The knob of a hand dispenser is open on top to reach the calibration screw. This cover closes it and is where the thumb presses. Heights are from the ledge inside the knob's rim.

- Recess: 46 mm across, 1.7 mm deep; the ledge is 1 mm wide.
- Deck: top at -3.3, 2 mm thick, with a 17 mm hole in the middle.
- Two opposite slots through the deck, 2.2 x 8.6 mm, outer edges 20.7 mm from the axis; 10 mm free below.
- The end of the calibration screw stands at -2.8 on the axis and must not be touched.
- Thumb load up to 100 N.
- Fitted by hand, and pushed out from below with a pin through a 3 mm hole in the deck.
- 121 °C steam.
- 10,000 a year.

A thin disc resting only on its edge would sag under 100 N. So I add a ring underneath, 9.7 mm in radius, that ends 0.1 mm above the deck. The thumb's load closes that gap and then goes straight into the deck, outside its central hole and clear of the screw.

The disc is 45.8 mm across and 1.7 mm thick, with a crown of 0.5 mm. It is injection moulded in PP, which bends well enough for snap hooks.

Two hooks, 8 mm wide and 1.2 mm thick, pass through the slots and catch 0.4 mm under the deck. Passing the edge strains them by about 1.5 × 1.2 × 0.4 / 5.6² = 2.3%. Their catches slope at 45°, so a push from below releases them. Two small slides in the mould form them.

A 0.4 mm flat on the rim takes the gate, so its scar cannot rub in the recess.

The part in build123d (millimetres):

```python
"""Top cover."""

from build123d import *

WALL = 2
SLEEVE_Z = 88
SLEEVE_H = 154
KNOB_Z = 231.5
KNOB_H = 17.5
COVER_R, COVER_T, COVER_CROWN = 22.9, 1.7, 0.5
COVER_FLAT = 0.4  # keeps the gate's scar off the knob
LEDGE_R = 22
PROP_R = 9.7
HOOK_Y, HOOK_W, HOOK_T, HOOK_BARB = 20.6, 8, 1.2, 0.4
DECK_Z = SLEEVE_Z + SLEEVE_H - KNOB_Z


def outline(points, plane=Plane.XZ):
    """A closed outline; a point of four numbers ends an arc that passes through its last two."""
    with BuildSketch(plane) as sketch:
        with BuildLine():
            for start, end in zip(points, points[1:] + points[:1]):
                ThreePointArc(start[:2], end[2:], end[:2]) if len(end) == 4 else Line(start[:2], end)
        make_face()
    return sketch.sketch


r, catch, tip = LEDGE_R - 1.5, DECK_Z + COVER_T - KNOB_H, HOOK_Y + 0.1 + HOOK_BARB
hook = outline([(HOOK_Y - HOOK_T, 1), (HOOK_Y - HOOK_T + 0.15, catch - 2.2), (HOOK_Y - 0.2, catch - 2.2), (tip, catch - 0.8), (tip, catch - HOOK_BARB), (HOOK_Y, catch + 0.1), (HOOK_Y, 1)],
               Plane.XZ.offset(-HOOK_W / 2))
with BuildPart() as cover:
    revolve(outline([(0, COVER_CROWN), (WALL, COVER_CROWN), (r, 0, r / 2, 0.75 * COVER_CROWN), (COVER_R, 0), (COVER_R, COVER_T),
                     (WALL, COVER_T + COVER_CROWN, COVER_R / 2, COVER_T + 0.75 * COVER_CROWN), (0, COVER_T + COVER_CROWN)]))
    # A ring takes the thumb's load to the knob's deck; two hooks with 45 degree catches hold it
    revolve(outline([(PROP_R - 0.55, 1), (PROP_R - 0.45, catch + WALL + 0.1), (PROP_R + 0.45, catch + WALL + 0.1), (PROP_R + 0.55, 1)]))
    with PolarLocations(0, 2, 90):
        add(Solid.extrude(hook.face(), (0, -HOOK_W, 0)))
    split(bisect_by=Plane.YZ.offset(COVER_R - COVER_FLAT), keep=Keep.BOTTOM)

result = cover.part
```
